- Feeds one pole of a bank of mains outlets, 16 A. Needed for line and, on the other side of the centre line, for neutral.
- Datum: first outlet's centre, centre line; mm.
- Seven C13 outlets at x = 0, 27, 54, 81, 116, 143, 170. Each contact's foot, 5.4 × 2.6, is joined at y = 7 to 9.6: from 8.0 to 2.6 before the outlet's centre for line, from 6.6 to 12.0 after it for neutral.
- C19 outlet at x = 199.5. Foot 3.2 × 6 at y = 10.3 to 13.5: x = 203.5 to 209.5 for line, 197.5 to 203.5 for neutral.
- Earth copper lies within y = ±2.6, but its tab reaches ±3.15 up to x = -14, and its head reaches 3 out on the line side and 7 out on the neutral side at x = 189 to 197. Keep 3 from it.
- Supply: a push-on receptacle for 6.3 × 0.8 tabs, at y = 10.5, pushed on toward +x up to x = -14.
- Enclosed, still air at up to 45 °C. 30,000 a year, both poles together.

Line and neutral feet lie at the same distance from the centre line, so one outline can serve both poles. Turned over, the line rail is the neutral one, and a single compound die makes all 30,000.

Copper 0.8 mm thick gives the tab its standard thickness with no folding. Along the C13s the rail is 7.65 mm wide, from y = 6 to 13.65, and every foot lies wholly on it. Near the C19 it steps out to y = 10 to 16, which keeps it 3 mm from the earth copper. That 6 mm neck is the narrowest run: 16 / 4.8 = 3.3 A/mm². Beyond it the rail ends in a wider head, from y = 3.5 to 16.

The tab has a 1.65 mm detent hole for the receptacle's catch. The hole raises the density locally to 4.3 A/mm². Corners are rounded to 0.8 mm for the die. The rail is tinned after the contacts are welded on.

CAD program (OpenSCAD, mm):

```openscad
// Power rail.

$fn = 96;

PITCH = 27;
MID_GAP = 8;
BANK_START = -14;
C19_X = 7 * PITCH + MID_GAP + 2.5;
RAIL_T = 0.8;
RAIL_R = 0.8;
RAIL_Y = 10.5;

// push-on tab 6.3 x 0.8 of IEC 61210
TAB_L = 9.5;
TAB_W = 6.3;
DETENT_D = 1.65;
DETENT_X = 4.5;
TAB_X = BANK_START - TAB_L;
TAB_Y = [RAIL_Y - TAB_W / 2, RAIL_Y + TAB_W / 2];

// their heads at the C19 place them, and they grow along the C13s' blades
POWER_OUTLINE = [
    [TAB_X, TAB_Y[1]], [TAB_X, TAB_Y[0]], [BANK_START, TAB_Y[0]], [BANK_START + 2, 6],
    [C19_X - 17, 6], [C19_X - 13, 10], [C19_X + 2.5, 10], [C19_X + 2.5, 3.5],
    [C19_X + 10.5, 3.5], [C19_X + 10.5, 16], [C19_X - 15.5, 16], [C19_X - 18, TAB_Y[1]]
];
EARTH_OUTLINE = [
    [BANK_START + 2, 2.6], [BANK_START, TAB_W / 2], [TAB_X, TAB_W / 2],
    [TAB_X, -TAB_W / 2], [BANK_START, -TAB_W / 2], [BANK_START + 2, -2.6],
    [C19_X - 10.5, -2.6], [C19_X - 10.5, -7], [C19_X - 2.5, -7],
    [C19_X - 2.5, 3], [C19_X - 10.5, 3], [C19_X - 12, 2.6]
];

kind = "power"; // [power, earth]

// Rounds outer and inner corners alike
module round_corners(r) {
    offset(r = -r) offset(r = 2 * r) offset(delta = -r) children();
}

module rail(kind) {
    linear_extrude(height = RAIL_T, center = true)
        difference() {
            round_corners(RAIL_R)
                polygon(kind == "power" ? POWER_OUTLINE : EARTH_OUTLINE);
            translate([TAB_X + DETENT_X, kind == "power" ? RAIL_Y : 0])
                circle(d = DETENT_D);
        }
}

rail(kind);
```
